- Holds a conduit box down on a hollow neck, worked only from inside the open box.
- Datum: the top of the box's floor, on the neck's axis.
- Neck: a groove 19 mm across runs from the datum to 6 mm above it. Over the groove sits a head, 22 mm across its four flats and 26 mm across its rounded corners.
- The floor has two round cups, 6 mm wide and 1 mm deep, 16 mm to each side of the axis.
- Other parts in the box leave 26 mm of free radius at the groove's height. To one side of the line through the cups, a lane 50 mm wide is free out to 37 mm from the axis.
- The conduit bends the box with up to 30 N·m; the box would tip on the edge of a shoulder of 38 mm diameter.
- Dry inside, but condensation is possible.
- One a motor, 3,000 a year.

To stop the box tipping, the clip must press it down with at least 30 / 0.019 = 1.6 kN. A spring clip of that force could hardly be pushed in by hand. So this clip slides in freely, and two M5 screws through it then jack against the floor's cups. At 1.5 N·m each, above the drag of their locking patches, they give about 3 kN together, and the box holds 57 N·m.

The clip is a C laser-cut from 304 plate, then drilled and tapped. Its mouth is 19.3 mm, 0.3 mm over the groove. It is 5 mm thick: that gives the M5 threads one diameter of length, and leaves 1 mm of height in the groove for sliding it in.

The outside is 44 mm across, inside the free radius. To pass the neck's head, the clip is lowered 14 mm off the axis; there it reaches 36 mm, inside the free lane. The two threads stand 32 mm apart, over the cups. The arms run on past the line of the screws and end in full rounds, so the neck's head bears on the clip to both sides of that line and the clip doesn't tilt.

The part in build123d (millimetres):

```python
"""Box clip. A C that slides freely into the neck's groove; its two screws then jack the box down on the shoulder.

z = 0 is the clip's underside, which stands 1 mm above the box's floor once the screws are tight."""

from build123d import *

NECK_GROOVE = 19
CLIP_D = 44
CLIP_T = 5
CLIP_MOUTH = NECK_GROOVE + 0.3
CLIP_REACH = 2
CLIP_SCREWS = 32
CLIP_TAP = (5, 0.8)


def clip_outline():
    leg = (CLIP_D - CLIP_MOUTH) / 2
    with BuildSketch() as outline:
        Circle(CLIP_D / 2)
        Circle(CLIP_MOUTH / 2, mode=Mode.SUBTRACT)
        Rectangle(CLIP_D, CLIP_D, align=(Align.CENTER, Align.MIN), mode=Mode.SUBTRACT)
        with Locations((0, CLIP_REACH / 2)), GridLocations(CLIP_MOUTH + leg, 1, 2, 1):
            Rectangle(leg, CLIP_REACH)
        with Locations((0, CLIP_REACH)), GridLocations(CLIP_MOUTH + leg, 1, 2, 1):
            Circle(leg / 2)
    return outline.sketch


with BuildPart() as clip:
    extrude(clip_outline(), amount=CLIP_T)
    with PolarLocations(CLIP_SCREWS / 2, 2):
        Hole(CLIP_TAP[0] / 2)

result = clip.part
```
